Background: a crank squeezes a coil spring against a rocking seat. This piece joins spring to crank and keeps the spring straight.

Requirements, measured from the crank pin's centre:
- Pin 5 mm in diameter, 12 mm from the crank's axis. The crank's hub, 14 mm across, lies in the same plane. The crank's arm leaves 1.2 mm on one side of the guide's middle plane.
- Spring: 14.4 mm outside, 9.2 inside, with its near end at 4.4 mm. Up to 397 N.
- The seat's axis moves between 31 and 37.6 mm away. Its guiding nose starts 12.5 mm nearer, and its opening can be cast to suit the guide.
- A wall stands 4 mm beyond the seat's axis when the spring is shortest.
- Greased, inside a closed case. Two a switch, 40,000 a year.

All of this can be done by a flat piece, so it is blanked from 2 mm DC01 sheet, with the eye pierced, and zinc plated. That thickness leaves 0.2 mm to the crank's arm.

The eye is 5.2 mm in a ring of 4.8 mm radius. The hub leaves 12 − 7 = 5 mm round the pin, so the ring clears it at every angle. Pin pressure is 397 / (5 × 2) = 40 MPa.

The spring bears on a shoulder 13 mm wide, which crosses its wire on both sides. With the corners rounded, each flat spot is 2 × 1.1 mm and takes half the force, about 90 MPa. The tail beyond it carries no thrust; it only keeps the coils in line. Most of it is 5 mm wide, to run inside the seat's nose. At the shoulder that would be too narrow inside 9.2 mm: the spring's near end could slide 2 mm sideways, and 1.1 mm is enough to take the wire off one flat spot. So the tail has a root 8.6 mm wide, from the shoulder up to 8 mm from the pin's centre. That leaves the end coil 0.2 mm on each side, where the sheet's corners meet the wire, and ends 10.5 mm short of the seat's nose when the spring is shortest.

Length is a compromise. At 33.5 mm the tail still has 8.4 mm in the seat's nose at the long end of the travel, and at the short end it passes the seat's axis by 2.5 mm, clear of the wall.

The part in build123d (millimetres):

```python
"""Spring guide."""

from math import cos, hypot, radians, sin
from build123d import *

SIDE = Plane.YZ
CUT = Mode.SUBTRACT
DEAD_CENTRE = 56  # from OFF
CRANK_R, CRANK_PIN, ANCHOR, TRUNNION = 12, 5, 43, 5
GUIDE_T, GUIDE_W, GUIDE_SHOULDER, GUIDE_LONG, GUIDE_EYE = 2, 5, 4.4, 33.5, CRANK_PIN + 0.2
GUIDE_ROOT_W, GUIDE_ROOT_END = 8.6, 8  # the tail's root centres the spring's end coil
DRIVE_SPRING = dict(wire=2.6, outer=14.4, active_coils=5.5, free_length=31.8)
PIN_OFF = 90 - DEAD_CENTRE
PIN_Y, PIN_Z = CRANK_R * cos(radians(PIN_OFF)), CRANK_R * sin(radians(PIN_OFF))
GUIDE_SPAN = hypot(PIN_Y, ANCHOR - PIN_Z)
DRIVE_SPRING["fitted_length"] = GUIDE_SPAN - GUIDE_SHOULDER - TRUNNION / 2


def rect(u0, u1, v0, v1, r=0, mode=Mode.ADD):
    with Locations(((u0 + u1) / 2, (v0 + v1) / 2)):
        if r:
            RectangleRounded(abs(u1 - u0), abs(v1 - v0), r, mode=mode)
        else:
            Rectangle(abs(u1 - u0), abs(v1 - v0), mode=mode)


wide, root, tail = DRIVE_SPRING["outer"] / 2 - 0.7, GUIDE_ROOT_W / 2, GUIDE_W / 2
with BuildPart() as part:
    with BuildSketch(SIDE.offset(-GUIDE_T / 2)):
        rect(-wide, wide, GUIDE_SHOULDER - 3, GUIDE_SHOULDER, r=0.8)
        rect(-root, root, 0, GUIDE_ROOT_END, r=1)
        rect(-tail, tail, 0, GUIDE_LONG, r=1)
        Circle(4.8)
        Circle(GUIDE_EYE / 2, mode=CUT)
    extrude(amount=GUIDE_T)

result = part.part
```
